An electronics box for dusty ground is folded from 1.5 mm aluminium sheet, 420 × 146 mm outside, open at the top. Its wall edges are too thin to seal against. Design the frame that goes round the mouth and carries gasket and lid.

The lid is a flat 2 mm sheet. The gasket is 3 mm foam, squeezed to 2 by M4 screws that clamp on 8 mm metal spacers. The screws run into self-clinching nuts, pressed in from below, which need a 5.4 mm hole and are 7.9 mm across. They must stay clear of the weld along the box's outside. The boards go in through the opening, so it can't be narrower than the box inside.

The box stands between two posts, the nearer one 245 mm from its middle. It will be opened often, by hand. Four frames a year.

A flat ring does this job: 460 × 186 mm outside, so it stands 20 mm proud of the box all round. Its window of 417 × 143 mm matches the box's inside, which puts the 1.5 mm wall edges right under the ring for welding.

The lip's width comes from the nuts. They sit 12 mm off the wall, which leaves 8 mm between nut and wall for the weld bead, and 4 mm outside the nut. Twelve screws stand evenly spaced, 111 mm apart on the long sides and 85 on the short ones, so that the thin lid presses the foam all the way round.

It is laser-cut from 2 mm 5052-H32, the box's kind of alloy. The outer corners have an 8 mm radius and the outer edges a 0.3 mm chamfer, because hands meet them. The nuts' holes stay free of paint so that the nuts grip bare metal.

The part in OpenSCAD (millimetres):

```openscad
// Driver rim.

$fn = 96;

EDGE_BREAK = 0.3;  // on cut edges that a hand meets
SHEET = 1.5;
PLATE = 2;
LIP = 20;
LID_SCREW_OFF = 12;
LID_SCREW_PITCH = 115;
CLINCH = 5.4;
DRIVER_BOX = [420, 146, 78];
eps = 0.01;

module rounded_rectangle(x, y, r) {
    offset(r = r) square([x - 2 * r, y - 2 * r], center = true);
}

// Holes that run down from each place.
module drill(d, depth) {
    translate([0, 0, -depth - eps]) cylinder(d = d, h = depth + 2 * eps);
}

// Chamfered along the outline; round holes stay square, for screw heads and clinch nuts.
module blank(x, y, r, t, edge) {
    hull() {
        translate([0, 0, edge])
            linear_extrude(t - 2 * edge) rounded_rectangle(x, y, r);
        linear_extrude(t)
            rounded_rectangle(x - 2 * edge, y - 2 * edge, r - edge);
    }
}

// Evenly spaced all round a box.
module lid_screws(size, z = 0) {
    spans = [size[0] + 2 * LID_SCREW_OFF, size[1] + 2 * LID_SCREW_OFF];
    columns = ceil(spans[0] / LID_SCREW_PITCH);
    rows = ceil(spans[1] / LID_SCREW_PITCH);
    for (i = [0 : columns], j = [0 : rows])
        if (i == 0 || i == columns || j == 0 || j == rows)
            translate([spans[0] * (i / columns - 0.5), spans[1] * (j / rows - 0.5), z])
                children();
}

module opening(size) {
    rounded_rectangle(size[0] - 2 * SHEET, size[1] - 2 * SHEET, 1);
}

module plate(size, t, hole, edge) {
    difference() {
        blank(size[0] + 2 * LIP, size[1] + 2 * LIP, LIP - LID_SCREW_OFF, t, edge);
        translate([0, 0, -eps]) linear_extrude(t + 2 * eps) opening(size);
        lid_screws(size, t) drill(hole, t);
    }
}

plate(DRIVER_BOX, PLATE, CLINCH, EDGE_BREAK);
```
